A small indoor vehicle runs on this tyre, which is fixed for life to an aluminium rim. Positions are from the tyre's middle.

- Running diameter: 140 mm.
- Rim: 130 mm in diameter, from −32.5 to 32.5. It has a recess 2 mm deep from −27 to 21, with sides sloping at 45°.
- Load 1,500 N; peak torque 25.5 N m; up to 320 rpm.
- Sealed floors, wet-cleaned; no black marks.
- The tyre must run true, since the wheel's travel is measured by its turns.
- The shop cures rubbers in closed, heated moulds only.
- 10,000 a year.

Load and clean floors point to polyurethane rubber of 80 Shore A, which needs no carbon black. It is cured straight onto the primed rim in a closed mould, since the shop can't pour it into an open one.

The tyre is 58 mm wide, which leaves 3.5 mm of bare rim on each side for the mould to close on. It is 5 mm thick at the sides and 7 mm over the recess.

Peak torque pulls with 25.5 / 0.07 = 364 N at the floor, and the bond takes it mainly above the contact patch. Even on a strip only 10 mm long, 580 mm², that is 0.63 MPa, which is modest for a primed bond. Against sideways scrubbing the filled recess keys the tyre on the rim.

Moulding leaves draft on the running face. The tyre is therefore cured with 0.3 mm of stock and turned to 140 mm, true to the wheel. Its edges are rounded to R1.

The model, in build123d:

```python
"""Tread. It is cured on the rim with stock and draft on the running face, and then turned true."""

import math
from build123d import *

TREAD_D = 140
TREAD_W = 58
TREAD_EDGE_R = 1
RIM_D = 130
RECESS_DEPTH = 2  # keys the tread on the rim
RECESS_Z = (-27, 21)
CAST_R = 1.5
MOULD_DRAFT = 0.5


def lean(height, angle):
    """How far a wall at that angle moves over that height."""
    return height * math.tan(math.radians(angle))


def outline(*corners, plane=Plane.XZ):
    """A closed sketch through the corners; a third number rounds its corner."""
    with BuildSketch(plane) as sketch:
        Polygon(*[corner[:2] for corner in corners], align=None)
        for u, v, radius in (corner for corner in corners if len(corner) == 3):
            fillet(sketch.vertices().sort_by_distance((u, v, 0))[0], radius)
    return sketch.sketch


stock = 0

rim, recess, side, face = RIM_D / 2, RIM_D / 2 - RECESS_DEPTH, TREAD_W / 2, TREAD_D / 2 + stock
crown = [(face + lean(side, MOULD_DRAFT), 0)] if stock else []
with BuildPart() as tread:
    revolve(outline((rim, -side), (face, -side, TREAD_EDGE_R), *crown, (face, side, TREAD_EDGE_R), (rim, side), (rim, RECESS_Z[1]),
                    (recess, RECESS_Z[1] - RECESS_DEPTH, CAST_R), (recess, RECESS_Z[0] + RECESS_DEPTH, CAST_R), (rim, RECESS_Z[0])), Axis.Z)

result = tread.part
```
